Sixty times a year we need the slide that carries the fork in a feeding robot's hand and moves it 40 mm along its own stem. Taking the middle of a ball guide's carriage top (17 × 22.5 mm, M2 threads 2.5 mm deep on 12 × 8 mm) as zero, the fork's flat stem, 1.5 mm thick and 7 mm wide, stands on edge with its near face 16 mm to one side and its middle 9.5 mm up; its tail is a tongue, 5.5 mm wide and 14 mm long, which ends 13 mm behind zero, flush with the lower edge and with a 2 mm detent hole 10 mm from its end. A crank below drives the part with 7 to 16 N, or 11 to 27 N when it stalls at its motor's current limit, through a 2 mm pin, which wanders from 15 to 28 mm on that same side and ends 0.5 mm up, while the crank's arm stays 3.5 mm below zero; the fork must pull out by hand, go in only one way up, and may drip food. Toward the front of its stroke the carriage runs under the spoon's socket, which hangs 3.9 mm above zero, and past that socket's wall, 9 mm to the other side.

The stem, the carriage and the pin lie at three heights, and the stem needs a keyed pocket. Printing in nylon powder makes that in one piece, which is then sealed against food.

A 3.6 mm deck lies on the carriage. The M2 × 3 screws are sunk 2.2 mm, so 1.6 mm of thread holds. That is short, but the 2.5 mm threads allow little more. Closed recesses for the two outer screws would leave only 0.35 mm to the deck's edge, where nylon powder wants about 0.7 mm. So they run out through that edge at their full width of 4.3 mm; the heads keep their whole seat.

Beside the deck a block holds the stem in a 1.8 mm slot. The slot narrows round the tongue, so a fork turned over won't enter. A funnel at the mouth guides it in. A ball plunger behind the stem clicks into the detent and lets go at about 11 N, by hand or if the fork is held fast while the crank draws it back. In mid-stroke, where the stalled crank pulls with hardly more than that, it may hold. Pushed forward, the stem's shoulder bears on the slot's step, so the plunger can't let go, and the fork can press with up to 27 N.

An arm reaches out over the crank, with a cross slot 2.3 mm wide in its underside. The pin slides sideways in it and pushes only along the stroke. It engages by 3.5 mm, so the stalled crank's 27 N is about 4 MPa on the nylon, which bears it.

The model, in FreeCAD:

```python
"""Fork holder. Screwed onto the carriage, the middle of whose top lies at x = 9, y = 0, z = 76, so the fork only slides along its stem. y runs toward the fork's tip, and the stem lies on the carriage's -x side. The crank's pin runs in the greased slot across its underside."""

import FreeCAD as App
import Part
from FreeCAD import Vector
from math import radians, tan

CLEAR = {1.6: 2, 2: 2.4, 3: 3.4, 4: 4.5}  # ISO 273 medium; coarse for M1.6
CAP_HEAD = {1.6: (3, 1.5), 2: (3.8, 1.5), 3: (5.5, 2.5), 4: (7, 3)}  # ISO 4762: head, key
PRINT_GAP = 0.3  # round what goes into a printed hole
WALL = 2
SMALL_MODULE = 0.8
SMALL_PINION = 17
SPINDLE_TEETH = 54
SMALL_CENTRES = SMALL_MODULE * (SPINDLE_TEETH + SMALL_PINION) / 2
FRAME_Z = 65
FRAME_T = 3
FRAME_FACE = FRAME_Z + FRAME_T
FORK_CRANK = 22
FORK_PIN = 2
RAIL_X = 9
CARRIAGE = (17, 22.5, 8)
CARRIAGE_PITCH = (12, 8)
HOLDER_Y, HOLDER_Z, HOLDER_DECK, HOLDER_ARM = (-13, 11), (73, 91), 79.6, (-22, 4)  # y from the carriage's middle, the rest from the origin; the arm: its end in x, half its width


class Stem:
    """A utensil's stem: where its underside and heel lie, and the tongue to one side that lets it into its own socket only, and only one way up."""

    def __init__(self, x, heel, width, tongue_w, tongue_l, detent_y):
        self.x = x
        self.heel = heel
        self.width = width
        self.tongue_w = tongue_w
        self.tongue_l = tongue_l
        self.detent_y = detent_y

    @property
    def detent(self):
        return (self.tongue_w - self.width) / 2, self.detent_y


FORK_STEM = Stem(-7, HOLDER_Y[0], 7, 5.5, 14, -3)
UTENSIL_Z = 85.5
STEM_T = 1.5
FUNNEL_L = 3
FUNNEL_ANGLE = 30
PLUNGER_D = 4
PLUNGER_L = 5
PLUNGER_GAP = 0.4


def grid(centre, span):
    return [(centre[0] + i * span[0] / 2, centre[1] + j * span[1] / 2) for i in (-1, 1) for j in (-1, 1)]


def block(x, y, z):
    return Part.makeBox(x[1] - x[0], y[1] - y[0], z[1] - z[0], Vector(x[0], y[0], z[0]))


def both(size, centre=0):
    return centre - size / 2, centre + size / 2


def counterbored(point, d, depth):
    """A clearance hole down from the point, with room for a cap screw's head."""
    down = Vector(0, 0, -1)
    hole = Part.makeCylinder(CLEAR[d] / 2, depth, point, down)
    head = Part.makeCylinder((CAP_HEAD[d][0] + 0.5) / 2, d + 0.2, point, down)
    return hole.fuse(head)


CARRIAGE_SCREWS = grid((RAIL_X, 0), CARRIAGE_PITCH)
CARRIAGE_TOP = FRAME_FACE + CARRIAGE[2]
SOCKET_BACK = STEM_T + PLUNGER_GAP + PLUNGER_L


def plunger_place(stem):
    """On the stem's face, over its detent hole."""
    return Vector(stem.x - STEM_T, stem.detent_y, UTENSIL_Z + stem.detent[0])


def stem_slot(x, start, mouth, gap, width):
    """A stem's way, with a funnel at its mouth."""
    slot = block(both(gap, x), (start, mouth), both(width, UTENSIL_Z))
    sections = []
    for y, wider, higher in ((mouth - FUNNEL_L, 0, 0), (mouth, FUNNEL_L * tan(radians(FUNNEL_ANGLE)), PRINT_GAP)):
        x0, x1 = both(gap + 2 * wider, x)
        z0, z1 = both(width + 2 * higher, UTENSIL_Z)
        sections.append(Part.makePolygon([Vector(x0, y, z0), Vector(x0, y, z1), Vector(x1, y, z1), Vector(x1, y, z0), Vector(x0, y, z0)]))
    return [slot, Part.makeLoft(sections, True)]


def utensil_socket(stem, mouth):
    """A keyed slot, and the seat of the ball plunger that presses the stem onto its floor."""
    gap = STEM_T + PRINT_GAP
    cuts = stem_slot(stem.x - gap / 2, stem.heel + stem.tongue_l - PRINT_GAP / 2, mouth, gap, stem.width + PRINT_GAP)
    cuts.append(block((stem.x - gap, stem.x), (stem.heel - 1, mouth), both(stem.tongue_w + PRINT_GAP, UTENSIL_Z + stem.detent[0])))
    cuts.append(Part.makeCylinder((PLUNGER_D + PRINT_GAP) / 2, SOCKET_BACK, plunger_place(stem), Vector(-1, 0, 0)))
    return cuts


(end, half), side = HOLDER_ARM, RAIL_X - CARRIAGE[0] / 2 - PRINT_GAP
holder = block((FORK_STEM.x - SOCKET_BACK, side), HOLDER_Y, HOLDER_Z)
holder = holder.fuse(block((end, side), (-half, half), (HOLDER_Z[0], HOLDER_DECK)))
holder = holder.fuse(block((side, RAIL_X + CARRIAGE[0] / 2), (-HOLDER_Y[1], HOLDER_Y[1]), (CARRIAGE_TOP, HOLDER_DECK)))
holder = holder.removeSplitter()

cuts = [block((end + WALL / 2, FORK_CRANK - SMALL_CENTRES + FORK_PIN / 2 + 0.5), both(FORK_PIN + PRINT_GAP), (HOLDER_Z[0], HOLDER_Z[0] + 4.5))]
for x, y in CARRIAGE_SCREWS:
    cuts.append(counterbored(Vector(x, y, HOLDER_DECK), 2, HOLDER_DECK - CARRIAGE_TOP))
for x, y in CARRIAGE_SCREWS[2:]:  # the outer recesses run out through the deck's edge; closed, they would leave a wall of 0.35
    cuts.append(block((x, x + CARRIAGE[0] / 2), both(CAP_HEAD[2][0] + 0.5, y), (HOLDER_DECK - 2.2, HOLDER_DECK)))
cuts += utensil_socket(FORK_STEM, HOLDER_Y[1])
for tool in cuts:
    holder = holder.cut(tool)

result = holder.removeSplitter()
Part.show(result)
```
